The scanning lidar of a small quadcopter sits above its computer, on this piece. Datum: lidar axis, at the top of the four posts.

- Posts below, 5 mm across flats, at the corners of a 49 x 58 mm rectangle centred on the axis. M2.5 screws from above.
- Lidar above: 51 mm across, flat base, four M2.5 threads on a 28 mm square, screwed from below before it goes onto the craft.
- The post screws must be reachable with the lidar in place.
- The computer's cooling fan draws air from above. Its inlet is 4.3 mm below the post tops, so little may hang down. Screw heads are 1.4 mm high.
- The lidar weighs 47 g; landings reach 10 g.
- It sits at the top of the craft, so mass counts.
- 300 a year.

A landing puts only 0.047 x 98 = 4.6 N on this deck, so it doesn't need metal. Phenolic laminate has about half the density of aluminium, doesn't conduct above the computer, and mills cleanly from sheet without tooling. I use 2 mm.

The shape follows the two hole patterns. A 52 mm disc backs the lidar's base, and four ears, 8 mm wide, reach out along the diagonals to the posts. Their screws lie 38 mm from the axis, well outside the lidar's 25.5 mm radius, so a key reaches them from above. Radii of 12 mm blend the ears into the disc, where a sharp corner could start a crack.

The underside is flat. Only the lidar's screw heads hang down, which leaves 2.9 mm over the fan. A 24 mm window takes out the middle, where nothing is fixed.

The model, in OpenSCAD:

```openscad
// Lidar deck.

$fn = 96;

M25_CLEAR = 2.7;
PLATE_T = 2;
PLATE_R = 6;
COMPUTER_PITCH = [49, 58];  // standard 85 x 56 single-board computer, M2.5
DECK_D = 52;
DECK_EAR_W = 8;
DECK_WINDOW = 24;
LIDAR_PITCH = 28;

// The four corners of a hole pattern about the origin, anticlockwise from the one at +x, +y.
function grid(pitch_x, pitch_y) =
    [for (s = [[1, 1], [-1, 1], [-1, -1], [1, -1]]) [s.x * pitch_x / 2, s.y * pitch_y / 2]];

module slot(pitch, width) {
    hull()
        for (x = [-pitch / 2, pitch / 2])
            translate([x, 0]) circle(d = width);
}

slant = atan2(COMPUTER_PITCH.y, COMPUTER_PITCH.x);

module outline() {
    // Fillet the inner corners where the ears meet the disc
    offset(r = -2 * PLATE_R) offset(delta = 2 * PLATE_R) {
        circle(d = DECK_D);
        for (angle = [slant, -slant])
            rotate(angle) slot(norm(COMPUTER_PITCH), DECK_EAR_W);
    }
}

module deck() {
    linear_extrude(PLATE_T)
        difference() {
            outline();
            circle(d = DECK_WINDOW);
            for (p = concat(grid(COMPUTER_PITCH.x, COMPUTER_PITCH.y), grid(LIDAR_PITCH, LIDAR_PITCH)))
                translate(p) circle(d = M25_CLEAR);
        }
}

deck();
```
